A depth camera looks out through a slot in our robot's belly, and this piece lines the slot so that nobody sees the inside.

Datum: the camera's front face, at the middle of its height; it looks straight ahead.
- Camera: flat front 82 × 17, four lenses in a row, the outer two 29 off the middle and 8 across. It must see 80° across and 50° up and down, unshaded. It is fixed to the frame and mustn't be touched.
- Slot in the front cover: 110 × 42 with corners of 5, its middle 3 above datum. Its sides open forward by 1° each. You are glued into it.
- Skin: 27 ahead of datum in the middle, about 24 ahead at the slot's ends. It leans forward as it rises: in the middle of the slot's lower edge it is about 20.5 ahead, and of its upper edge 31.5. Finish flush.

No load beyond a poking finger. One per robot, 100 robots a year.

A scoop does both jobs: it starts as a narrow window at the camera and widens to the slot at the skin. The window is 82 × 14, which lies on the camera's flat front, with 0.5 mm of air between.

From there the roof rises at about 39°, the sill falls at 27° and the sides spread at 36°. Downward, the sill ends 20.5 ahead: 25° from the lens's lower edge reaches 4 + 20.5 × tan 25° = 13.6 there, and the sill is 16.3 below. From an outer lens's outer edge, 40° sideways reaches 33 + 24 × tan 40° = 53.1 mm at the mouth, where I have over 55.

The picture's upper corners are the tightest spot, and they set the slot's width. The skin is 26 ahead there, so the same ray reaches 33 + 26 × tan 40° = 54.8. In a slot of 110 the side would stand at 53.9 and shade the lens's edge by 0.9 mm. So I draw the scoop for a slot 113 wide: its side stands at 55.4, 0.6 mm clear of the ray. I ask the front cover's designer to widen the slot from 110 to 113 too, by 1.5 mm at each end; this piece won't go into one of 110.

The outside fills the slot with 0.05 mm for glue, so the walls run from about 1 mm at the mouth to thick wedges at the back. A moulding would sink there, and a mould for 100 small pieces a year wouldn't pay. I print it in tough resin, then sand and paint it.

The model, in build123d:

```python
"""Waist bezel. The scoop through which the waist camera looks: roof, sill and sides slope in from the skin to its window.
It is drawn where it sits in the robot: z counts up from the floor, and -y is ahead. The brief's datum lies at (0, -71.42, 932)."""

import math
from bisect import bisect
from functools import cache
from itertools import accumulate
from build123d import *

DRAFT = 1
TAPER = math.tan(math.radians(DRAFT))  # flanks, seams and undersides of these covers lean by so much
FRAME_Y, FRAME_T = 38, 3.42  # the two frame plates stand on +-FRAME_Y
WAIST_SLOT, WAIST_SLOT_Z, WAIST_WINDOW, WAIST_CAMERA_Z = (113, 42, 5), 935, (82, 14, 2), 932  # wide, high, corner radius
CAMERA = (90, 30, 25)
TORSO = [(877, 64, -46, 50, 2.6), (884, 88, -66, 71, 2.8), (895, 103, -80, 86, 3), (910, 112, -90, 98, 3), (932, 119, -98, 107, 3), (970, 123, -105, 113, 3),
         (1045, 130, -112, 119, 3), (1120, 139, -115, 121, 3), (1165, 147, -116, 120, 2.9), (1195, 156, -116, 118, 2.8), (1222, 175, -114, 115, 2.7),
         (1245, 189, -111, 112, 2.7), (1285, 187, -101, 103, 2.8), (1320, 176, -85, 88, 3), (1342, 157, -70, 74, 2.9), (1356, 131, -60, 65, 2.6),
         (1367, 107, -53, 58, 2.4), (1378, 86, -48, 53, 2.2), (1392, 64, -43, 47, 2.1), (1407, 49, -40, 43, 2), (1426, 38, -38, 39, 2)]
CUT, KEEP = Mode.SUBTRACT, Mode.INTERSECT


def front(y):
    """Sketch plane (x, z); it extrudes toward -y."""
    return Plane.XZ.offset(-y)


def face_of(edges):
    face = Face(Wire(edges))
    return face if face.normal_at().Z > 0 else -face


def outline(*corners):
    """A polygon of (u, v) or (u, v, corner radius)."""
    points, runs = [Vector(c[0], c[1]) for c in corners], []
    for k, (corner, p) in enumerate(zip(corners, points)):
        a, b = (points[k - 1] - p).normalized(), (points[(k + 1) % len(points)] - p).normalized()
        r, half = corner[2] if len(corner) > 2 else 0, math.radians(a.get_angle(b)) / 2
        runs.append((p + a * (r / math.tan(half)), p + (a + b).normalized() * (r / math.sin(half) - r), p + b * (r / math.tan(half))) if r else (p,))
    edges = []
    for before, run in zip(runs[-1:] + runs, runs):
        edges += [Edge.make_line(before[-1], run[0])] if (run[0] - before[-1]).length > 1e-6 else []
        edges += [Edge.make_three_point_arc(*run)] if len(run) == 3 else []
    return face_of(edges)


def oblong(u0, u1, v0, v1, r=0):
    return outline((u0, v0, r), (u1, v0, r), (u1, v1, r), (u0, v1, r))


def section(z, x0, x1, y0, y1, n, mid, taper=0):
    """The level outline at z: x0 to x1 wide at y = mid, y0 to y1 deep. n: 2 is an ellipse, 6 nearly square. taper: a mould's draft to both sides of mid."""
    x, half, edges = (x0 + x1) / 2, (x1 - x0) / 2, []
    for deep in (y1 - mid, y0 - mid):
        turns = [k * math.pi / 400 for k in range(401)]
        rise = [abs(math.sin(t)) ** (2 / n) if 0 < k < 400 else 0 for k, t in enumerate(turns)]
        fine = [(x + (half - abs(deep) * r * taper) * math.copysign(abs(math.cos(t)) ** (2 / n), math.cos(t)), mid + deep * r) for t, r in zip(turns, rise)]
        run = [0, *accumulate(math.dist(a, b) for a, b in zip(fine, fine[1:]))]
        spots = [(bisect(run, s := run[-1] * k / 14) - 1, s) for k in range(1, 14)]
        points = [fine[0], *([p + (q - p) * (s - run[i]) / (run[i + 1] - run[i]) for p, q in zip(fine[i], fine[i + 1])] for i, s in spots), fine[-1]]
        ways = [Vector(-taper, math.copysign(1, way * deep), 0) * run[-1] / 14 for way in (1, -1)]
        edges.append(Edge.make_spline([Vector(*p, z) for p in points], ways, parameters=list(range(15)), scale=False))
    return Wire(edges)


def closing(row, depth, how):
    """Rows that close an end over depth, as a "dome" or as a "barrel" about y."""
    z, x0, x1, y0, y1, n, mid = row
    x, rows = (x0 + x1) / 2, []
    for f in (0.12, 0.2, 0.3, 0.4, 0.5, 0.6, 0.7, 0.8, 0.87, 0.93, 0.97, 0.99, 1):
        fy = f if how == "dome" else 1
        rows.append((z + depth * (1 - math.sqrt(1 - f * f)), x + (x0 - x) * f, x + (x1 - x) * f, mid + (y0 - mid) * fy, mid + (y1 - mid) * fy, n, mid))
    return rows


def evened(rows, step):
    """Rows at even steps, on curves that pass through the given ones and never overshoot them."""
    steps = [math.hypot(b[0] - a[0], max(abs(v - u) for u, v in zip(a[1:5], b[1:5]))) for a, b in zip(rows, rows[1:])]
    rates = [[(v - u) / h for u, v in zip(a, b)] for a, b, h in zip(rows, rows[1:], steps)]
    slopes = [rates[0], *([2 * p * q / (p + q) if p * q > 0 else 0 for p, q in zip(a, b)] for a, b in zip(rates, rates[1:])), rates[-1]]
    out, count = [], min(max(round(sum(steps) / step), 6), 44)
    for i in range(count):
        s, k = i * sum(steps) / (count - 1), 0
        while k < len(steps) - 1 and s > steps[k]:
            s, k = s - steps[k], k + 1
        t, h = s / steps[k], steps[k]
        out.append([(1 + 2 * t) * (1 - t) ** 2 * a + t * (1 - t) ** 2 * h * p + t * t * (3 - 2 * t) * b + t * t * (t - 1) * h * q
                    for a, b, p, q in zip(rows[k], rows[k + 1], slopes[k], slopes[k + 1])])
    return out


def skin(rows, wall=0, start=None, end=None, past=(1, 1), step=10, taper=0):
    """A smooth solid along z through rows (z, x0, x1, y0, y1, n, mid). With wall: the room inside, which runs past each open end.
    start, end: (depth, how) rounds that end off."""
    if wall:
        def slope(k, i):
            a, b = rows[max(k - 1, 0)], rows[min(k + 1, len(rows) - 1)]
            return (b[i] - a[i]) / (b[0] - a[0])
        rows = [(r[0], *(r[i] + wall * math.hypot(1, slope(k, i)) * (1 if i % 2 else -1) for i in range(1, 5)), *r[5:]) for k, r in enumerate(rows)]
    for way, how, beyond in ((1, start, past[0]), (-1, end, past[1])):
        first, *rest = rows[::way]
        first = (first[0] + way * (wall if how else -beyond * bool(wall)), *first[1:])
        rows = ((closing(first, way * (how[0] - wall), how[1]) if how else [first]) + rest)[::way]
    return Solid.make_loft([section(*r, taper) for r in evened(rows, step)])


def centred(rows, mid=0):
    return [(z, -half, half, y0, y1, n, mid) for z, half, y0, y1, n in rows]


def drafted(shape_at, seam):
    """A solid through the sketch shape_at(0) in the plane of a seam, and shape_at(d) to each side of it, d being what the draft gives there."""
    return Solid.make_loft([front(seam + y) * shape_at(abs(y) * TAPER).outer_wire() for y in (-150, 0, 150)], ruled=True)


def under(z, seam):
    """What the draft takes off a cover's flat underside."""
    return drafted(lambda d: oblong(-150, 150, z - 30, z + d + 0.05), seam)


@cache
def torso_form(inset=0, proud=0):
    """proud: by so much the chest stands forward."""
    rows = centred([(z, half, y0 - proud * min(max((1330 - z) / 85, 0), 1), y1, n) for z, half, y0, y1, n in TORSO])
    return skin(rows, inset, past=(-inset, 1), step=15, taper=TAPER) - under(TORSO[0][0] + inset, 0.1)


def centred_oblong(size, z, grow=0):
    wide, high, r = size
    return oblong(-wide / 2 - grow, wide / 2 + grow, z - high / 2 - grow, z + high / 2 + grow, r + grow)


def waist_slot(grow=0):
    return centred_oblong(WAIST_SLOT, WAIST_SLOT_Z, grow)


def waist_opening(grow):
    back = -FRAME_Y - FRAME_T - CAMERA[1] - 0.5
    return Solid.make_loft([front(back - deep) * waist_slot(grow + (deep - 25) * TAPER).outer_wire() for deep in (0, 40)], ruled=True)


back = -FRAME_Y - FRAME_T - CAMERA[1] - 0.5
with BuildPart() as bezel:
    add(waist_opening(-0.05))
    window = centred_oblong(WAIST_WINDOW, WAIST_CAMERA_Z)
    loft([front(back + 1) * window, front(back - 1.5) * window, front(back - 21) * waist_slot(-1.2), front(back - 41) * waist_slot(-0.8)], ruled=True, mode=CUT)
    add(torso_form(), mode=KEEP, clean=False)

result = bezel.part
```
